A welded steel hull is closed by a flat lid on a foam gasket, and this piece forms the gasket's seat along one end wall. Its top lies level with the wall's top edge. It fills the 430 mm between the seats along the two sides and is welded to them and to the 2.5 mm wall. Measured from the hull's middle and the wall's inner face, two lid-screw bosses with 12 mm shanks pass through it at 77 mm to either side and 15 mm in; their 14 mm heads stand in 14.4 mm holes in the gasket, which is squeezed from 3 to 2 mm. The hull is hosed down and stands in the rain, and 200 pieces are needed a year.

The gasket needs a flat, unbroken land, and the bosses need something to be welded into. A plain strip of S235 does both and welds readily to the hull. It is laser cut, 430 x 30 x 3 mm, and powder coated with the hull.

The width follows from the screws. With the bosses on the strip's middle line, 15 mm from the wall, 30 mm leaves (30 - 14.4) / 2 = 7.8 mm of seat on each side of a boss head's hole, so the seal runs past every screw. The two holes are 12.4 mm, which gives the turned shanks 0.4 mm of play in a cut hole.

CAD program (FreeCAD, mm):

```python
"""Short rim. The origin is the middle of its underside, 15 mm in from the wall's inner face; y runs along the wall."""

import FreeCAD as App
import Part
from FreeCAD import Vector

SIDES = (-1, 1)
CUT_PLAY = 0.4  # goes on a cut hole that takes a turned spigot
HULL_Y = 250
SIDE_T = 5
HULL_IN = HULL_Y - SIDE_T
RIM_W = 30
RIM_T = 3
LID_END_PITCH = 154
LID_BOSS_D = 12


def holes(shape, d, points):
    """Round holes through the rim."""
    return shape.cut([Part.makeCylinder(d / 2, RIM_T + 2, Vector(x, y, -1)) for x, y in points])


length = 2 * (HULL_IN - RIM_W)
rim = Part.makeBox(RIM_W, length, RIM_T, Vector(-RIM_W / 2, -length / 2, 0))
rim = holes(rim, LID_BOSS_D + CUT_PLAY, [(0, side * LID_END_PITCH / 2) for side in SIDES])

result = rim
Part.show(result)
```
